Hard cheese, nuts and chocolate are pressed on this turning part, which shreds them and delivers the shreds inside and out of its front end.

Datum: the back edge of the hub's seat for it, x forward along the axis.
- Hub seat: 70.4 mm across from x = 0 to 8, with a 1.2 mm chamfer at the back edge and four keys, 5.9 mm wide, from x = 0 to 4.
- Food chute: opens from x = 11.4 to 71.7. Its lower edges lie on a cone of radius 37.8 to 39.9 mm between those points; keep about 1 mm clear.
- Front bearing: a plastic sleeve, bore 83.6 mm, from x = 78 to 85, where a lip of 81.2 mm bore stops the part. Leave 0.4 mm of float.
- Turned clockwise, seen from the back.
- Press 40 N, cutting torque 2.2 N·m; up to 2.8 N·m at the keys, with bearing friction.
- Food contact; hand washed, with no closed pockets.
- 100,000 a year.

I use 0.38 mm stainless 304. A progressive die pierces, raises and coins the teeth in flat strip and wraps it to a cone; the seam is welded and the part passivated.

The cone widens by 2 degrees a side toward the front and has no inner lip, so shreds travel out as it turns.

There are 168 teeth in 16 rows. Each is a hole whose back edge is raised about 0.7 mm. They sit 6 mm apart, and each row is shifted 1.5 mm from the last. As a tooth is 3.1 mm long, the tracks overlap across the whole chute.

At the front the wall steps out and curls back to 83.2 mm across, so a smooth outside runs in the sleeve and not a cut edge. The curl stays open behind, as a groove 1.6 mm wide, for rinsing.

At the back, four 6 mm notches take the torque, about 20 N each, and the edge is crimped over the hub's chamfer.

The part in CadQuery (millimetres):

```python
"""Drum shell. Its axis is z, with the front up; the brief's x = 0 lies at z = -26.

Places along the axis are called x here too, but count from z = 0.
"""

from math import cos, radians, tan
import cadquery as cq

DRUM_R, SHEET_T = 38, 0.38
TAPER = 2
ROWS, STAGGER, TOOTH_PITCH, FIRST_TOOTH, LAST_TOOTH = 16, 4, 6, -13.5, 48
TOOTH_L, TOOTH_W, TOOTH_H, HOLE_D, HOLE_L = 3.1, 2.6, 1, 2.4, 2.1
EDGE_T = 0.1  # the hoods' tips are coined flat, to an edge of 21 degrees
RIM_X, RIM_STEP_X, RIM_STEP_R, RIM_FRONT, RIM_R, RIM_BEND = 51, 53, 39.2, 58.5, 41.6, 1.15
RIM_BACK, RIM_EASE = 51, 0.25  # the curl is the front journal; it stays open behind for rinsing, its edge eased off the sleeve
SEAT_R = 35.2
SHELL_BACK = -26
CRIMP = 1.2
KEYS = 4
KEY_W = 6
KEY_X = -22
HUB_FRONT = -18


def drum_r(x):
    """The inner radius of the drum at x."""
    return DRUM_R + (x - RIM_X) * tan(radians(TAPER))


def teeth():
    """(angle, x) of each tooth; each row is shifted a quarter pitch from the one before."""
    tracks = int((LAST_TOOTH - FIRST_TOOTH) * STAGGER / TOOTH_PITCH) + 1
    return [((row + 0.5) * 360 / ROWS, FIRST_TOOTH + track * TOOTH_PITCH / STAGGER) for row in range(ROWS) for track in range((1 - row) % STAGGER, tracks, STAGGER)]


def hood(z):
    """A tooth's hood on the level z: open toward +y, and falling to its other three sides."""
    sides = (
        cq.Workplane("XZ")
        .polyline([(-TOOTH_L / 2 - 1, z - 1), (TOOTH_L / 2 + 1, z - 1), (0, z + TOOTH_L / 2)])
        .close()
        .extrude(2 * TOOTH_W, both=True)
    )
    return (
        cq.Workplane("YZ")
        .polyline([(0, z - 0.2), (0, z + TOOTH_H), (-TOOTH_W * (1 + 0.2 / TOOTH_H), z - 0.2)])
        .close()
        .extrude(TOOTH_L, both=True)
        .intersect(sides)
    )


def bent(line, offset):
    """The line with its corners bent, offset to its right: start, (tangent, middle, tangent) of each bend, end."""
    points = [cq.Vector(*p) for p in line]
    path = [(points[0], points[1] - points[0])]
    for a, b, c in zip(points, points[1:], points[2:]):
        u, v = (b - a).normalized(), (c - b).normalized()
        half = u.getAngle(v) / 2
        reach = RIM_BEND * tan(half)
        middle = b + (v - u).normalized() * (RIM_BEND * (1 / cos(half) - 1))
        path += [(b - u * reach, u), (middle, u + v), (b + v * reach, v)]
    path.append((points[-1], points[-1] - points[-2]))
    return [p + cq.Vector(d.y, -d.x).normalized() * offset for p, d in path]


def drum_wall():
    """From the crimp on the hub along the cone, over the rim's step and round its curl."""
    neck = HUB_FRONT + 1.5
    line = [(SEAT_R - CRIMP, SHELL_BACK), (SEAT_R, SHELL_BACK + CRIMP), (SEAT_R, HUB_FRONT), (drum_r(neck), neck), (DRUM_R, RIM_X), (RIM_STEP_R, RIM_STEP_X),
            (RIM_STEP_R, RIM_FRONT), (RIM_R, RIM_FRONT), (RIM_R, RIM_BACK + 1), (RIM_R - RIM_EASE, RIM_BACK)]
    face, back = bent(line, 0), bent(line, SHEET_T)
    profile = cq.Workplane("XZ").moveTo(back[0].x, back[0].y)
    for path in (face, back[::-1]):
        profile = profile.lineTo(path[0].x, path[0].y)
        for i in range(1, len(path) - 1, 3):
            start, middle, end = path[i:i + 3]
            profile = profile.lineTo(start.x, start.y).threePointArc((middle.x, middle.y), (end.x, end.y))
        profile = profile.lineTo(path[-1].x, path[-1].y)
    return profile.close().revolve(360, (0, 0, 0), (0, 1, 0))


wall = drum_wall()
land_r = lambda x: drum_r(x) - 0.05

tooth = hood(SHEET_T).intersect(
    cq.Workplane("XY").box(4 * TOOTH_L, 4 * TOOTH_W, TOOTH_H + EDGE_T, centered=(True, True, False))
)
# Hole and hood are one opening: the hole's back edge is the cutting edge
opening = (
    cq.Workplane("XY")
    .moveTo(-HOLE_D / 2, 0)
    .lineTo(HOLE_D / 2, 0)
    .lineTo(HOLE_D / 2, HOLE_L - HOLE_D / 2)
    .threePointArc((0, HOLE_L), (-HOLE_D / 2, HOLE_L - HOLE_D / 2))
    .close()
    .extrude(1, both=True)
    .union(hood(0))
)
places = [
    cq.Location((0, 0, 0), (0, 0, 1), angle) * cq.Location((land_r(x), TOOTH_W / 2, x), (0, 1, 0), 90 + TAPER)
    for angle, x in teeth()
]


def at_places(part):
    """A copy of the part at each tooth."""
    solid = part.solids().val()
    return cq.Compound.makeCompound([solid.moved(place) for place in places])


keys = (
    cq.Workplane("XY", origin=(0, 0, KEY_X))
    .polarArray(SEAT_R, 180 / KEYS, 360, KEYS)
    .rect(6, KEY_W)
    .extrude(-8)
)
shell = (
    wall.cut(keys)
    .union(at_places(tooth), clean=False)
    .cut(at_places(opening), clean=False)
)

result = shell
```
